Between two like gears in a robot's wrist runs a free-turning gear that hands the drive from one to the other. Both neighbours have module 2 and 21 teeth, stand on opposite sides at 42 mm centres, and have faces from 0 to 12 mm along the axis. It turns on one 12 × 24 × 6 ball bearing that lies from 3 to 9 mm, on a fixed pin with a 15 mm collar below the bearing and a 15 mm washer above it. Each mesh pushes with up to 333 N, at 3,330 rpm in grease, and 100 pieces are required per year.

The centres and the neighbours' module leave 21 teeth, on a 12 mm face. The two tooth forces point the same way, so the bearing takes 2 × 333 = 670 N. Its middle lies at 6 mm, exactly under the middle of the teeth, so this load does not tilt the gear.

The 24 mm bearing seat is cut 9 mm deep from the outer side, which lets the bearing go in against a shoulder and leaves its outer 3 mm open. Between seat and tooth roots there are 6.5 mm of steel.

The hole through the shoulder is 20 mm. That gives the outer ring a 2 mm ledge and passes the pin's collar with 2.5 mm to spare.

No keyway is needed. The gear is turned and hobbed from 16MnCr5, case hardened, and ground in the seat so that the teeth run true to the bearing.

At a plain 24.00 mm, the seat would leave the bearing's outer ring up to 0.009 mm of play. That ring turns under a load that stands still, so it would creep, and nothing else keeps the gear from sliding off it. The seat is therefore ground to M7, 23.979 to 24.000 mm, and the bearing is set in it with retaining compound. The compound is needed as well, because the widest M7 seat with the smallest ring still has that 0.009 mm, which it fills.

The part in build123d (millimetres):

```python
"""Idler."""

import math
from typing import NamedTuple
from build123d import *

MINUS_Z = Rot(180, 0, 0)
LEAD = 0.5  # lead-in chamfer of the bearing seat
BACKLASH = 0.06  # off the thickness of each tooth


class Gear(NamedTuple):
    module: float
    teeth: int
    width: float

    @property
    def pitch_r(self):
        return self.module * self.teeth / 2

    @property
    def tip_r(self):
        return self.pitch_r + self.module


BEARING_SHOULDER_D = 20
WRIST_SPUR = Gear(2, 21, 12)


def outline(points):
    """A flat face through (x, y) or (x, y, corner radius) points."""
    face = Face(Wire.make_polygon([p[:2] for p in points]))
    for x, y, radius in (p for p in points if len(p) > 2 and p[2]):
        face = face.fillet_2d(radius, [v for v in face.vertices() if math.hypot(v.X - x, v.Y - y) < 1e-6])
    return face if face.normal_at().Z > 0 else -face


def spun(profile):
    """The solid of an (r, z) profile about z."""
    return Solid.revolve(outline(profile).rotate(Axis.X, 90), 360, Axis.Z)


def turn(profile, *places, mode=Mode.ADD):
    add([place * spun(profile) for place in places or [Pos()]], mode=mode)


def boss(d, z0, z1, *places, mode=Mode.ADD):
    turn([(0, z0), (d / 2, z0), (d / 2, z1), (0, z1)], *places, mode=mode)


def hole(d, depth, *places):
    boss(d, -depth, 0, *places, mode=Mode.SUBTRACT)


def seat(d, depth, *places):
    """A bore with its lead-in."""
    turn([(0, 0), (d / 2 + LEAD, 0), (d / 2, -LEAD), (d / 2, -depth), (0, -depth)], *places, mode=Mode.SUBTRACT)


def polar(r, angle):
    return r * math.cos(angle), r * math.sin(angle)


def half_tooth(gear, r, pitch_r, backlash):
    """Half the angle that a 20 degree involute tooth takes up at radius r."""
    base = pitch_r * math.cos(math.radians(20))
    roll = [math.acos(min(base / radius, 1)) for radius in (pitch_r, r)]
    return (math.pi * gear.module / 2 - backlash) / (2 * pitch_r) + math.tan(roll[0]) - roll[0] - math.tan(roll[1]) + roll[1]


def spur(gear, z0, mode=Mode.ADD):
    """A spur gear's rim from z0 up, with a tooth on +x."""
    root, base = gear.pitch_r - 1.25 * gear.module, gear.pitch_r * math.cos(math.radians(20))
    start, step, edges = max(root, base), 2 * math.pi / gear.teeth, []
    radii = [start + (gear.tip_r - start) * f for f in (0, 0.1, 0.3, 0.6, 1)]
    halves = [half_tooth(gear, r, gear.pitch_r, BACKLASH) for r in radii]
    for k in range(gear.teeth):
        up, down = ([polar(r, k * step + side * h) for r, h in zip(radii, halves)] for side in (-1, 1))
        feet = [polar(root, k * step + a) for a in (-halves[0], halves[0], step / 2, step - halves[0])]
        edges += [Edge.make_spline([Vector(p) for p in flank]) for flank in (up, down)]
        edges += [Edge.make_three_point_arc(up[-1], polar(gear.tip_r, k * step), down[-1]), Edge.make_three_point_arc(*feet[1:])]
        if base > root:
            edges += [Edge.make_line(feet[0], up[0]), Edge.make_line(down[0], feet[1])]
    extrude(Pos(0, 0, z0) * Face(Wire(edges)), gear.width, dir=(0, 0, 1), mode=mode)


with BuildPart() as p:
    spur(WRIST_SPUR, 0)
    seat(24, 9, Pos(0, 0, WRIST_SPUR.width))  # bearing 6901, set with retaining compound; drawn nominal, ground to M7
    hole(BEARING_SHOULDER_D, WRIST_SPUR.width, MINUS_Z)

result = p.part
```
